Design the bare side beam on the far side of a gantry. Datum is its middle: x along, y toward the other beam, z up.
- Clamps grip both flanks, 200 mm apart, at z = −73, with M8 screws at x = ±635 and ±1,025 and 62 mm either side of each. The feet under them lie at z = −100.
- Rail and rack strips are welded on at z = +100 and at the upper +y flank.
- End frames close it at x = ±1,305.
- End stops on the +y flank at x = ±1,260: four M10 screws (±28 in x; z = −40 and 70) and two 10 mm pins (±28; z = 0).
- Two lifting bars, 34 mm thick, pass across at x = ±925, z = 0.

A 6.1 kN load rolls along the top; a runaway hits a stop with 7 kN at z = 38. Forty a year.

The flanks and the top and bottom faces are each 200 mm apart, so a 200 mm square tube fits as rolled. It is sawn to 2,610 mm. With 8 mm walls its second moment is 36 × 10⁶ mm⁴. Between the inner feet, 1,270 mm apart, the 6.1 kN load bends it FL³/48EI = 0.03 mm.

The wall also has to hold threads and pins, since there is no access for nuts inside. In a crash each 10 mm pin takes 3.5 kN along the beam and 7 × 38/56 = 4.75 kN across it, together 5.9 kN: 5,900 / (10 × 8) = 74 MPa on the wall, easy for S355. The M8 and M10 holes are tapped straight through it.

Holes of 36 mm go through both flanks at the lifting points, so a bar passes right across. All holes are drilled after the strips and frames are welded on, because welding would move them. The dowel holes are reamed together with the stops.

The model, in build123d:

```python
"""Plain beam. The holes under `if trough`, and the sizes for discs, brackets, service cover, earth and cables, belong to the other beam and are not cut here."""

import math
from build123d import *

TAP_DEPTH = {4: 12, 5: 14, 6: 18, 8: 25, 10: 26}  # blind tapped holes
DOWEL_D = 10


def grid(a, b, at=(0, 0)):
    """The corners of a rectangle a by b."""
    return [(at[0] + i * a / 2, at[1] + j * b / 2) for i in (-1, 1) for j in (-1, 1)]


def row(count, pitch, middle=0):
    return [middle + (k - (count - 1) / 2) * pitch for k in range(count)]


PEDESTAL_PITCH = 1660
TUBE, TUBE_WALL, TUBE_R = 200, 8, 16  # EN 10219 square tube
FOOT_BAR_PITCH = 390
TRIP_PAST, SLOW_DOWN = {"Bridge": 20, "Carriage": 20, "Ram": 18}, {"Bridge": 150, "Carriage": 150, "Ram": 60}  # of the discs' centres
BEAM_L = 2610
FOOT_BARS = [p + q for p in row(2, PEDESTAL_PITCH) for q in row(2, FOOT_BAR_PITCH)]
CLAMP_SCREW_Z = 27
CLAMP_SIDE_SCREWS = row(3, 62)
LIFT_HOLES = [(x, 0) for x in row(2, 1850)]
LIFT_HOLE_D = 36
BRIDGE_RISE = 40  # of the bridge's centre over the beam's
STOP_X = 1260
STOPS, STOP_SCREWS, STOP_DOWELS = row(2, 2 * STOP_X), grid(56, 110, (0, 15)), [(x, 0) for x in row(2, 56)]
SERVICE_X = -1206
SERVICE_SCREWS = grid(66, 120)
HAND_HOLE_D, SERVICE_HOLES = 45, [(SERVICE_X, z) for z in row(2, 56)]
BRACKETS = (-1270, -240, 240, 1270)
BRACKET_SCREW_Z = 71
CABLE_HOLES = [(570, -61), (515, -28), (570, 3)]  # one for each carriage's cables and one for the bridge's
EARTH_AT = (-1270, 0)
BRIDGE_X = 10
BRIDGE_RANGE = (-940, 760)
BRIDGE_SWITCH = (-140, -76)
DOWN = (Align.CENTER, Align.CENTER, Align.MAX)


def spots(side, at, points):
    """Places on the face that looks toward side ("+x") at that coordinate; points hold the two other coordinates. Their z points out of the face."""
    k = "xyz".index(side[1])
    way = [float(side[0] + "1") * (i == k) for i in range(3)]
    return [Plane((*p[:k], at, *p[k:]), x_dir=(0, 1, 0) if k == 0 else (1, 0, 0), z_dir=way).location for p in points]


def drill(places, d, depth):
    with Locations(*places):
        Cylinder(d / 2, depth, align=DOWN, mode=Mode.SUBTRACT)


def tap(places, size, depth=None):
    drill(places, size, depth or TAP_DEPTH[size])


def moved(points, by):
    return [(a + by[0], b + by[1]) for a, b in points]


def trips(end, axis):
    """Where the two discs of that end of a range lie, on the range's scale."""
    return [end + math.copysign(1, end) * past for past in (TRIP_PAST[axis], TRIP_PAST[axis] - SLOW_DOWN[axis])]


def tube_section(w, wall, r):
    with BuildSketch() as sketch:
        RectangleRounded(w, w, r)
        RectangleRounded(w - 2 * wall, w - 2 * wall, r - wall, mode=Mode.SUBTRACT)
    return sketch.sketch


BEAM_TRIPS = [(BRIDGE_X + BRIDGE_SWITCH[0] + x, BRIDGE_RISE + BRIDGE_SWITCH[1]) for end in BRIDGE_RANGE for x in trips(end, "Bridge")]
BEAM_DOWELS = [p for x in STOPS for p in moved(STOP_DOWELS, (x, 0))]
trough = False

half = TUBE / 2
with BuildPart() as beam:
    extrude(Plane.YZ * tube_section(TUBE, TUBE_WALL, TUBE_R), BEAM_L / 2, both=True)
    for side, at in (("+y", half), ("-y", -half)):
        drill(spots(side, at, LIFT_HOLES), LIFT_HOLE_D, TUBE_WALL)
        tap(spots(side, at, [(x + dx, CLAMP_SCREW_Z - half) for x in FOOT_BARS for dx in CLAMP_SIDE_SCREWS]), 8, TUBE_WALL)
    tap(spots("+y", half, [p for x in STOPS for p in moved(STOP_SCREWS, (x, 0))]), 10, TUBE_WALL)
    drill(spots("+y", half, BEAM_DOWELS), DOWEL_D, TUBE_WALL)
    if trough:
        tap(spots("+y", half, BEAM_TRIPS), 8, TUBE_WALL)
        tap(spots("-y", -half, [(x, BRACKET_SCREW_Z) for x in BRACKETS]), 8, TUBE_WALL)
        tap(spots("-y", -half, moved(SERVICE_SCREWS, (SERVICE_X, 0))), 5, TUBE_WALL)
        tap(spots("-z", -half, [EARTH_AT]), 8, TUBE_WALL)
        drill(spots("-y", -half, SERVICE_HOLES), HAND_HOLE_D, TUBE_WALL)
        drill(spots("+z", half, CABLE_HOLES), HAND_HOLE_D, TUBE_WALL)

result = beam.part
```
